- Covers a screw head in the top of a slide's table, so that no dirt collects there.
- Hole: 11 mm across, 3.3 deep from the surface. Its lowest 1.2 mm widen to 11.9 mm.
- On the hole's floor stands a button head, 7.6 mm across and 2.2 high.
- The top must lie level with the surface round it.
- Pushed in by hand, without glue; it must stay in with the table upside down or shaken by fast stops.
- Removed only for rare service, and may be destroyed then.
- Indoors, traces of grease.
- 6,000 a year.

Six thousand a year is enough for a small mould, and moulding makes the snap features at no extra cost. Acetal is springy and stands grease.

The cap is a cup, 10.8 mm across and 3.3 mm high, with 0.8 mm walls. It stands on the floor of the hole, so its top comes level, and it has 0.3 mm of air above the screw head. Three barbs at the rim reach 11.6 mm across. They catch under the edge of the wider part, with 0.2 mm of play in height.

To pass the 11 mm hole each barb must give by about 0.3 mm. A closed ring would be too stiff, so slits 1.5 mm wide part the skirt into six tongues, every other one with a barb. A slope under each barb leads it in. The mould parts at the barbs' crests, so it needs no slides. To remove the cap, one pierces it and pulls.

CAD program (CadQuery, mm):

```python
"""Cap. Origin: middle of its top. It stands on the floor of its seat, with its barbs under the groove's edge; it is pierced to pull it."""

import cadquery as cq

BREAK = 0.3
CAP_D = 11
CAP_H, CAP_WALL, CAP_PLAY = 3.3, 0.8, 0.2
CAP_BARBS, CAP_BARB, CAP_BARB_ANGLE, CAP_LEAD_IN = 3, 0.4, 24, 0.6
CAP_SLIT_W, CAP_SLIT_R, CAP_SLIT_DRAFT = 1.5, 0.4, 3  # slits part the skirt into tongues, every other one with a barb
CAP_GROOVE_H = 1.2


def half_section(*corners):
    """The sketch that a round piece is revolved from, about z."""
    return cq.Workplane("XZ").polyline([(d / 2, z) for d, z in corners]).close()


def cap_slits():
    """Across the cap, from its rim to the underside of its top."""
    slit = (
        cq.Workplane("XY", origin=(0, 0, -CAP_H))
        .rect(CAP_SLIT_W, CAP_D + CAP_PLAY)
        .extrude(CAP_H - CAP_WALL, taper=CAP_SLIT_DRAFT)
        .edges("|Y and >Z")
        .fillet(CAP_SLIT_R)
    )
    slits = slit
    for k in range(1, CAP_BARBS):
        slits = slits.union(slit.rotate((0, 0, 0), (0, 0, 1), k * 180 / CAP_BARBS))
    return slits


d = CAP_D - CAP_PLAY
inside, crest, root = d - 2 * CAP_WALL, d + 2 * CAP_BARB, CAP_GROOVE_H - CAP_PLAY - CAP_H
barb = half_section((d, root), (crest, root), (crest, CAP_LEAD_IN - CAP_H), (d, -CAP_H)).revolve(
    CAP_BARB_ANGLE, (0, 0, 0), (0, 1, 0)
)
cap = (
    half_section((0, 0), (d, 0), (d, -CAP_H), (inside, -CAP_H), (inside - 0.1, -CAP_WALL), (0, -CAP_WALL))
    .revolve(360, (0, 0, 0), (0, 1, 0))
    .edges(cq.selectors.RadiusNthSelector(0))
    .chamfer(BREAK)
)
for k in range(CAP_BARBS):
    cap = cap.union(barb.rotate((0, 0, 0), (0, 0, 1), 180 - CAP_BARB_ANGLE / 2 + k * 360 / CAP_BARBS))

result = cap.cut(cap_slits())
```
